A rotomoulded HDPE spray tank has a plain round opening on top and needs a threaded neck for its filler cap, tight against pesticides and fertiliser, on 2,000 tanks a year. Measured from the face round the opening, which is flat out to 82 mm across and then rounds off, the hole is 76 mm wide and the wall 2.45 mm thick; the cap has a 93 x 3 mm thread, is 20 mm deep inside and holds a flat gasket 2 mm thick and 89 mm across, which is pressed to 1.7 mm. The filling hole should stay as wide as the tank's opening allows, and the cap must tighten on its gasket before it touches the tank.

Only the same plastic welds soundly to the tank, so the neck is HDPE. It is a plain ring with one outside thread, which a lathe makes without a mould, and it is then spin-welded on.

A spigot 75.8 mm across drops into the 76 mm hole and centres the ring while it spins. It is 2.45 mm long and ends flush with the inside of the wall, so no lip holds back liquid when the tank is emptied for cleaning. The bore is 72 mm, which leaves the spigot a wall of 1.9 mm.

Outside the hole, the foot is a flat ring out to 93 mm across. The tank's face is flat only to 82 mm, so the weld is just 3 mm wide and has to be leak-tested. The top face gives the gasket a flat land from 72 mm outward.

The neck stands 20 mm high. With the gasket pressed to 1.7 mm, the cap's rim stops 1.7 mm above the tank, so the cap always closes on the gasket first.

CAD program (OpenSCAD, mm):

```openscad
// Filler neck.

$fn = 192;

TANK_WALL = 2.45;
FILLER_D = 93;
FILLER_NECK_H = 20;

FILLER_BORE = 72;
FILLER_OPENING = FILLER_BORE + 4;
d = FILLER_D;
height = FILLER_NECK_H;
bore = FILLER_BORE;
opening = FILLER_OPENING;

// Revolves a half section of (radius, z) about z.
module turned(profile) {
    rotate_extrude() polygon(profile);
}

// the tank's mould forms no thread and the tank swings in no lathe, so the neck is a piece of its own
module piece() {
    turned([
        [bore / 2, -TANK_WALL],
        [opening / 2 - 0.1, -TANK_WALL],
        [opening / 2 - 0.1, 0],
        [d / 2, 0],
        [d / 2, height],
        [bore / 2, height]
    ]);
}

piece();
```
